A bare 32 inch LCD panel, upright and 722 mm tall, needs a spine that hangs it on a robot's column. The datum is the panel's middle, in the plane of its four M6 bosses at x = ±100, y = ±200. The bosses stand 5 mm off the panel's back, whose sockets lie at y = ±85.

Four spacers with M6 threads lead back to the column from x = ±100, y = ±100. Three cross rails carry the housing and two cameras. Their front faces lie 23.5 mm behind the datum, and they are fixed by M4 screws from behind at x = ±130 and y = 348, 312, 45 and -345. Three circuit boards and two loudspeakers, with 16 M3 fixings, sit behind the panel. A guest may push the screen's top edge, at y = 376, with 100 N. 200 are built a year.

The panel and the rails lie in two planes 23.5 mm apart, and a hat section joins them in one piece. Its 236 mm crown meets the bosses, and 22 mm lips meet the rails. It is 724 mm long, laser-cut from 2 mm 5052 aluminium and bent four times, lips first.

The fold also gives the stiffness. At the 150 × 110 mm opening near the top, the push makes 100 N × 156 mm = 15.6 N m. A flat plate 280 mm wide would see 180 MPa there, close to its yield; the hat sees about 7 MPa. The worst section is lower, at the upper socket window, which begins 3 mm below the upper spacers. The moment there is at most 100 N × 276 mm = 27.6 N m: the flat plate would see about 276 MPa, past its yield, and the hat sees about 12 MPa.

Eight 6.6 mm holes take the panel's and the spacers' screws. The spacer screws' heads fit in the 5 mm behind the panel. Two 130 × 24 mm windows open onto the panel's sockets.

The sheet is too thin to tap, so 16 standoffs and eight M4 nuts are pressed in. The boards then sit inside the hat's depth.

The part in build123d (millimetres):

```python
"""Monitor plate. A hat section, the screen's spine: it carries the panel on its crown and the housing's rails on its lips.

The origin lies on the crown's back, 2 mm behind the plane of the panel's bosses; y points up and z toward the panel.
"""

from build123d import *

SIDES = (-1, 1)


def corners(x, y, about=(0, 0)):
    return [(about[0] + a * x, about[1] + b * y) for a in SIDES for b in SIDES]


def mirrored(half):
    return half + [(-x, *rest) for x, *rest in reversed(half)]


CLEAR = {3: 3.4, 4: 4.5, 5: 5.5, 6: 6.6, 8: 9}  # clearance holes
CLINCH = {4: (5.4, 7.9), 5: (6.4, 8.7)}  # self-clinching nuts: hole, body
STANDOFF_D = 4.2
SCREEN_D = 52
HOUSING_WALL = 2.5
PANEL, PANEL_BOSS = (420, 722, 18), 5
PANEL_BOLTS = corners(100, 200)  # VESA 400 x 200, M6
VESA = corners(100, 100)  # VESA 200 x 200, M6
MONITOR_PLATE, MONITOR_LIP, MONITOR_WINDOW, MONITOR_WINDOW_Y = (236, 724, 2), 22, (130, 24), 85
MONITOR_RELIEF, MONITOR_RELIEF_Y = (150, 110), 275
MONITOR_Z = -PANEL[2] - PANEL_BOSS - MONITOR_PLATE[2]
MONITOR_BOARDS = {"video": ((140, 60), (0, 160)), "backlight": ((120, 50), (0, -160)), "touch": ((50, 36), (-80, -45))}  # size, place
SPEAKER_FIX = 56
SPEAKERS = [(s * 55, -270) for s in SIDES]
MONITOR_STANDOFFS = [p for size, at in MONITOR_BOARDS.values() for p in corners(size[0] / 2 - 4, size[1] / 2 - 4, at)] + [(x, y + s * SPEAKER_FIX) for x, y in SPEAKERS for s in SIDES]
RAIL = (410, 64, 3)
RAIL_Y = 330
RAIL_Z = HOUSING_WALL - SCREEN_D
CROSS_RAILS = (45, -345)
LIP_FIX = 130
LIP_ROWS = (RAIL_Y - 18, RAIL_Y + 18)
LIP_BOLTS = [(s * LIP_FIX, y) for y in (*LIP_ROWS, *CROSS_RAILS) for s in SIDES]


def rounded(points):
    """A polygon from (x, y) and (x, y, corner radius) points."""
    turning = sum(a[0] * b[1] - a[1] * b[0] for a, b in zip(points, points[1:] + points[:1]))
    with BuildSketch() as shape:
        Polygon(*[p[:2] for p in (points if turning > 0 else points[::-1])], align=None)
        for x, y, radius in (p for p in points if len(p) > 2):
            fillet(shape.vertices().sort_by_distance((x, y, 0))[0], radius)
    return shape.sketch


def monitor_openings():
    with BuildSketch() as openings:
        with GridLocations(0, 2 * MONITOR_WINDOW_Y, 1, 2):
            RectangleRounded(*MONITOR_WINDOW, 6)
        with Locations((0, MONITOR_RELIEF_Y)):
            RectangleRounded(*MONITOR_RELIEF, 15)
        for points, diameter in ((VESA + PANEL_BOLTS, CLEAR[6]), (MONITOR_STANDOFFS, STANDOFF_D)):
            with Locations(*points):
                Circle(diameter / 2)
    return openings.sketch


MONITOR_DEPTH = MONITOR_Z + MONITOR_PLATE[2] - RAIL_Z - RAIL[2]

width, length, t = MONITOR_PLATE
half, low, tip = width / 2, t - MONITOR_DEPTH, width / 2 + MONITOR_LIP
outside, inside = [(half, t, 2 * t), (half, low + t, t), (tip, low + t)], [(tip, low), (half - t, low, 2 * t), (half - t, 0, t)]
with BuildPart() as plate:
    extrude(Plane.XZ * rounded(mirrored(outside + inside)), amount=length / 2, both=True)
    extrude(monitor_openings(), amount=t, mode=Mode.SUBTRACT)
    with Locations(*LIP_BOLTS):
        Hole(CLINCH[4][0] / 2)

result = plate.part
```
